A toy robot's tail rolls on one small wheel in a swivelling fork, which trails 5 mm behind its swivel and turns about whenever the robot reverses. The fork holds a 3 mm steel axle, knurled to 3.2 mm in the middle, 9 mm above the floor; at that height its cheeks stand 7.5 mm apart, and its crown lies 19.4 mm above the floor. Expect up to 2.7 N of load and 500 rpm on hard floors and flat rugs, and 100,000 wheels a year.

With the axle 9 mm above the floor, the wheel has to be 18 mm across, which leaves 1.4 mm under the crown. The load is small, so a one-piece wheel in moulded polypropylene is enough; it is tough and needs no tyre.

The wheel turns with its axle, so the bore is 2.97 mm and is pressed over the knurl. The hub is 7 mm wide and keeps the wheel central, with 0.25 mm to each cheek. The rim is only 5.8 mm wide and stands back 0.6 mm from the hub on each side. The gate can lie there without rubbing on the fork.

The tread is crowned, 9 mm in radius at the middle and about 8.5 mm at the edges. It touches a hard floor on a narrow band and scrubs little as the fork swings round. A web of 1.8 mm joins hub and rim, which keeps the walls near 2 mm.

The model, in CadQuery:

```python
"""Rear wheel. Its axle lies along z, and z = 0 is the middle of its width, not the floor."""

import cadquery as cq

AXLE_D = 3
AXLE_BORE = 2.97
REAR_R = 9
REAR_W = 7
REAR_RIM_W = 5.8


def turned(points):
    """A solid of revolution about z through (radius, z) corners."""
    return cq.Workplane("XZ").polyline(points).close().revolve(360, (0, 0, 0), (0, 1, 0))


def bore(d, z0, z1, lead=0.3):
    """A plain bore with a lead-in at both ends."""
    return turned([(0, z0), (d / 2 + lead, z0), (d / 2, z0 + lead), (d / 2, z1 - lead), (d / 2 + lead, z1), (0, z1)])


r, w, hub = REAR_R, REAR_W / 2, AXLE_D / 2 + 1.6
side = [(hub, w), (hub + 0.1, 0.9), (r - 2, 0.9), (r - 1.9, REAR_RIM_W / 2), (r - 0.5, REAR_RIM_W / 2)]
wheel = turned([(0, w), *side, (r, 0), *[(radius, -z) for radius, z in side[::-1]], (0, -w)])

# the two outer shoulders of the rim
wheel = wheel.edges("%CIRCLE").edges(cq.selectors.RadiusNthSelector(-2)).fillet(0.8)

result = wheel.cut(bore(AXLE_BORE, -w, w))
```
